The first of three tubes in a folding instrument boom spans from the root hinge to the next hinge, 372 mm away. It fits two 7.97 mm sockets, each 18 mm deep, whose mouths lie 35 mm and 344 mm from the root hinge's pin; a 2.5 mm spring pin crosses the middle of each socket, parallel to the hinge pins. Visitors may knock the boom's tip, 1,040 mm from the root pin, with 10 N, and the tube must spring back. It should stay light, since it hangs from the craft, and be replaceable with a punch. Two are needed a year.

The knock bends this tube most where it leaves the root socket: 10 N × 1,005 mm = 10 N m. The sockets call for 7.94 mm tube, a stock 5/16 inch size.

With a 0.9 mm wall its section modulus is 31.5 mm³, so the stress is 319 MPa. 6061 yields at about 276 MPa and would stay bent. 7075-T6 yields near 500 and springs back. A 0.5 mm wall would bring the stress to about 490 MPa, with nothing to spare, while a solid rod would more than double the weight.

The tube fills both sockets, so it is 309 + 2 × 18 = 345 mm long, sawn from drawn stock. A 2.5 mm hole crosses it 9 mm from each end, where the bending is already passing into the socket. Both holes are drilled in one jig, because they must be parallel for the two hinges to line up.

The model, in CadQuery:

```python
"""Inner boom tube. z runs outward along it from its root end, which lies 17 mm along the boom from the root hinge's pin; x is parallel to the hinge pins."""

import cadquery as cq

BOOM_HINGES_X = (0, 372, 712)
BOOM_D, BOOM_BORE = 7.938, 6.138
BOOM_SOCKET = 18
TONGUE_BACK = -28
FORK_END = 35
SPRING_PIN_D = 2.5

BOOM_TUBE_X = FORK_END - BOOM_SOCKET

d = BOOM_D
bore = BOOM_BORE
length = BOOM_HINGES_X[1] + TONGUE_BACK + BOOM_SOCKET - BOOM_HINGES_X[0] - BOOM_TUBE_X

# A spring pin crosses each end that sits in a fitting, along that hinge's pin.
holes = (
    cq.Workplane("YZ")
    .pushPoints([(0, BOOM_SOCKET / 2), (0, length - BOOM_SOCKET / 2)])
    .circle(SPRING_PIN_D / 2)
    .extrude(d, both=True)
)

result = cq.Workplane("XY").circle(d / 2).circle(bore / 2).extrude(length).cut(holes)
```
